Each of the eight poles in a stepper motor's stator needs a winding, with four in series to a phase. 160,000 a year.

- 126 ampere-turns at 6 A; about 0.17 ohm cold.
- Pole and insulation: a core 9.5 mm wide and 130.6 mm long over the end insulators, whose edges have a 1.5 mm radius. Wire may lie from 28.1 to 36.9 mm from the shaft axis.
- Poles stand 45° apart, and the neighbour carries the same winding. The only way in is a 2.8 mm slot mouth from the bore.
- Both ends leave at the rear, through 1.2 mm holes in a 1.6 mm board whose near face is 6.4 mm beyond the core's end.

At 6 A, 126 ampere-turns means 21 turns. A mean turn is close to 0.3 m, so the wire is 6.2 m long, and 0.9 mm copper gives 0.0175 × 6.2 / 0.636 = 0.17 ohm.

The slot mouth rules out slipping on a finished coil, so a needle lays enamelled wire on the pole, and varnish then stiffens it. The turns lie in five layers, five in the first and four in each of the others, at a 1.32 mm pitch that leaves room for enamel and loose laying. The winding builds up 6.2 mm, ends just under the board and leaves over 2 mm to the neighbour's wire, where the needle passes.

The wire steps to the next row across the front end and up to the next layer across the rear. The start lead rises at 35.4 mm from the axis, outside all the rows, so no turn crosses it. The finish lead comes up at the innermost row on the other side. Both stand 0.8 mm out of the board for soldering.

The model, in build123d:

```python
"""Stator coil. The shaft's axis is z, with z = 0 midway along the core; the rear, where both leads leave, is toward -z."""

from build123d import *

STACK_L = 123
POLE_W = 9
LINER_T = 0.25
LINER_CUFF = 2
WIRE_D, WIRE_PITCH = 0.9, 1.32
COIL_ROWS, COIL_LAYERS = 5, 5  # 21 turns, 6.2 m, 0.17 ohm a coil: 0.71 ohm a phase with board and cable
COIL_FIRST, COIL_START = 28.8, 35.4  # from the axis to the innermost turn, and to the start lead
COIL_EASE = 0.1  # tangent length of the arcs that lead into a leaning bend
FOOT_H = LINER_CUFF + 0.2
ARM_W, ARM_H, ARM_R = POLE_W + 2 * LINER_T, FOOT_H + 1.6, 1.5
RIM_H = 10.2
BOARD_T = 1.6
LEAD_TIP = 0.8


def coil_corners():
    """The wire's way round a pole that lies along +x: corners (x, y, z, bend radius) from the start lead to the finish lead.
    It moves on to the next row across the front end, and up to the next layer across the rear end."""
    side = lambda layer: ARM_W / 2 + WIRE_D / 2 + layer * WIRE_PITCH
    at, lead = COIL_START, -(STACK_L / 2 + RIM_H + BOARD_T + LEAD_TIP)
    corners = [(at, side(0), lead, 0)]
    for layer in range(COIL_LAYERS):
        rows = [COIL_FIRST + k * WIRE_PITCH for k in range(COIL_ROWS)][::1 if layer % 2 else -1]
        y, z, r = side(layer), STACK_L / 2 + ARM_H + WIRE_D / 2 + layer * WIRE_PITCH, ARM_R + WIRE_D / 2 + layer * WIRE_PITCH
        for x in rows[1:] if layer else rows:
            corners += [(at, y, z, r), (x, -y, z, r), (x, -y, -z, r), (x, side(layer + (x == rows[-1])), -z, r)]
            at = x
    return corners[:-2] + [(*corners[-2][:2], lead, 0)]


def coil_bends():
    """Apex and tangent length of each arc of the wire. The two front bends of a turn lean over, and share the step to the next row."""
    corners = coil_corners()
    bends, x = [], corners[0][0]
    for before, (_, y, z, r), after in zip(corners, corners[1:], corners[2:]):
        lean = Vector((after[0] - before[0]) / 4, 0, 0)
        into, out = (Vector(0, *way).normalized() * (r + COIL_EASE) + lean for way in ((y - before[1], z - before[2]), (after[1] - y, after[2] - z)))
        apex = Vector(x, y, z) + lean
        bends += [(apex - into, COIL_EASE), (apex, into.length - COIL_EASE), (apex + out, COIL_EASE)] if z > 0 else [(apex, r)]
        x += 2 * lean.X
    return [(Vector(corners[0][:3]), 0), *bends, (Vector(corners[-1][:3]), 0)]


bends = coil_bends()
with BuildPart() as coil:
    with BuildLine() as way:
        runs, at = [], bends[0][0]
        for (before, _), (apex, tangent), (after, _) in zip(bends, bends[1:], bends[2:]):
            into, out = (apex - before).normalized(), (after - apex).normalized()
            if at != apex - into * tangent:
                runs.append(Edge.make_line(at, apex - into * tangent))
            at = apex + out * tangent
            runs.append(Edge.make_tangent_arc(apex - into * tangent, into, at))
        add(runs + [Edge.make_line(at, bends[-1][0])])
    with BuildSketch(Plane(bends[0][0])):
        Circle(WIRE_D / 2)
    sweep(path=way.line)

result = coil.part
```
